Part of an exoskeleton's pelvis frame: two of these hold a horizontal sleeve against a flat back plate. They also anchor the tether's cable grip. Distances are from the sleeve's axis.

- The sleeve is 25.4 mm in diameter with a 1.5 mm wall. A tube slides inside it with only 0.175 mm of clearance, so it must stay round.
- The back plate is flat and touches the sleeve's front. M5x16 countersunk screws come through its 6.35 mm, 18 mm above and 18 mm below the axis.
- The cable grip is screwed on from behind by one M5 in each clamp, 18 mm below the axis, reaching 7 mm deep.
- Along the sleeve, a pin's head may stand 8 mm from the clamp's middle.
- The cable grip can be pulled rearward with 100 N.

Yearly need: ten.

A clamp that squeezed the sleeve would pinch the sliding tube, so this one only surrounds it. It is a U, 11 mm wide, whose 25.55 mm opening leaves 0.075 mm a side for adhesive. Its feet end level with the sleeve's front and meet the back plate when the screws are tight, so that the screws load the U and not the tube. An opening 25.4 mm deep, exactly the sleeve's diameter, would not make this sure: a sleeve slightly over size or an opening slightly shallow is squeezed before the feet touch. The opening is therefore 0.15 mm deeper, 25.55 mm, and adhesive fills the gap.

The legs are 10.2 mm high, enough for an M5 thread in each foot. The threads are 11 mm deep and the plate's screws use 9.6 mm of them. Behind the sleeve 5.85 mm of metal joins the legs. The lower leg has a second thread from the rear for the cable grip, so a tug runs straight through that leg into the plate's screw and does not depend on the bond.

It is milled from 6061-T6 plate, and the threads are cut in a jig.

The model, in FreeCAD:

```python
"""Bridge clamp. Bonded to the sleeve, which must stay round, and screwed to the back plate. Its back carries the tether's jaws."""

import math

import FreeCAD as App
import Part
from FreeCAD import Vector

PITCH = {2.5: 0.45, 3: 0.5, 4: 0.7, 5: 0.8, 6: 1.0}
CLAMP_PLAY = 0.15
PIPE_D = 25.4
BRIDGE_CLAMP_W = 11
BRIDGE_CLAMP_HALF = 23
BRIDGE_CLAMP_WEB = 6
BRIDGE_SCREW_Z = 18


def across(y, z):
    """A point of the outline, on the clamp's -X side."""
    return Vector(-BRIDGE_CLAMP_W / 2, y, z)


def drill(part, mouths, d, depth):
    """Each mouth is a point and the way into the part."""
    return part.cut([Part.makeCylinder(d / 2, depth, at, way) for at, way in mouths])


def tap_blind(part, mouths, d, depth):
    part = drill(part, mouths, d, depth)
    return drill(part, mouths, d - PITCH[d], depth + 2.5 * PITCH[d])


BRIDGE_CLAMP_BACK = PIPE_D / 2 + BRIDGE_CLAMP_WEB
BRIDGE_CLAMP_MOUTHS = ([(Vector(0, -PIPE_D / 2, z), Vector(0, 1, 0)) for z in (-BRIDGE_SCREW_Z, BRIDGE_SCREW_Z)]
                       + [(Vector(0, BRIDGE_CLAMP_BACK, -BRIDGE_SCREW_Z), Vector(0, -1, 0))])

foot, back, half = -PIPE_D / 2, BRIDGE_CLAMP_BACK, BRIDGE_CLAMP_HALF
corner = 17
corner_mid = corner * (1 - math.sqrt(0.5))
slot_r = (PIPE_D + CLAMP_PLAY) / 2
slot_y = foot + slot_r  # deeper than the sleeve, so that the feet meet the plate first

outline = Part.Wire([
    Part.makePolygon([across(slot_y, -slot_r), across(foot, -slot_r), across(foot, -half),
                      across(back, -half), across(back, half - corner)]),
    Part.Arc(across(back, half - corner),
             across(back - corner_mid, half - corner_mid),
             across(back - corner, half)).toShape(),
    Part.makePolygon([across(back - corner, half), across(foot, half),
                      across(foot, slot_r), across(slot_y, slot_r)]),
    Part.Arc(across(slot_y, slot_r), across(slot_y + slot_r, 0), across(slot_y, -slot_r)).toShape(),
])
clamp = Part.Face(outline).extrude(Vector(BRIDGE_CLAMP_W, 0, 0))
clamp = tap_blind(clamp, BRIDGE_CLAMP_MOUTHS, 5, 11)

result = clamp
Part.show(result)
```
